At each end of a gantry's travel, on both sides, a rubber buffer needs something firm behind it.

- This piece stands on the flat steel top of the machine's bed.
- The buffer is 25 mm in diameter and 20 mm high, with an M6 stud 18 mm long. Its axis lies along the travel, 71 mm above the bed, where it meets the edge of a 20 mm plate.
- Worst load: the drive stalls against it at 3.5 kN.
- Folding bellows slide over it. Their stiffeners leave 90 mm of height above the bed and 40 mm to each side of the buffer's axis. The cloth of the shut folds reaches 5 mm further in.
- Behind the buffer's seat, 60 mm is free.
- 160 a year. The place is dry and covered.

A solid block is the simplest thing that holds 3.5 kN at 71 mm above its foot. It is sawn from 31.75 x 38.1 mm S235 flat bar and welded to the bed.

The deeper side lies along the push. Bending at the foot is 3500 x 71 = 249 N m. On a section modulus of 31.75 x 38.1²/6 = 7680 mm³ that makes 32 MPa, low enough for the weld as well.

The height is 84 mm. That backs the whole 25 mm buffer, whose top edge is at 83.5 mm, and stays 6 mm under the bellows' stiffeners and about 1 mm under the cloth of the shut folds.

One blind M6 thread, 21 mm deep, takes the 18 mm stud with 3 mm to spare, so the rubber seats on the face before the stud bottoms. Two saw cuts and one tapped hole make the piece.

The part in CadQuery (millimetres):

```python
"""Buffer post."""

import math
import cadquery as cq

PITCH = {3: 0.5, 4: 0.7, 5: 0.8, 6: 1, 8: 1.25, 10: 1.5, 12: 1.75, 14: 2, 16: 2, 20: 2.5}
FRONT = (0, -1, 0)
DECK = 780
BUFFER_Z = 851
STOP_W, STOP_T, STOP_H = 31.75, 38.1, 84


def way(point, direction):
    """A place at the point whose +z is the direction."""
    return cq.Plane(origin=point, normal=direction).location


def tap(body, points, direction, d, depth):
    """Blind threads, with the tap drill four pitches deeper."""
    core, floor = round(d - PITCH[d] + 0.01, 1) / 2, depth + 4 * PITCH[d]
    tool = (
        cq.Workplane("XZ")
        .polyline([(0, 0), (d / 2, 0), (d / 2, depth), (core, depth), (core, floor), (0, floor + core * math.tan(math.radians(31)))])
        .close()
        .revolve(360, (0, 0, 0), (0, 1, 0))
    )
    for p in points:
        body = body.cut(cq.Workplane(obj=tool.val().moved(way(p, direction))))
    return body


post = cq.Workplane("XY", origin=(0, -STOP_T / 2, 0)).box(STOP_W, STOP_T, STOP_H, centered=(True, True, False))
post = tap(post, [(0, 0, BUFFER_Z - DECK)], FRONT, 6, 21)

result = post
```
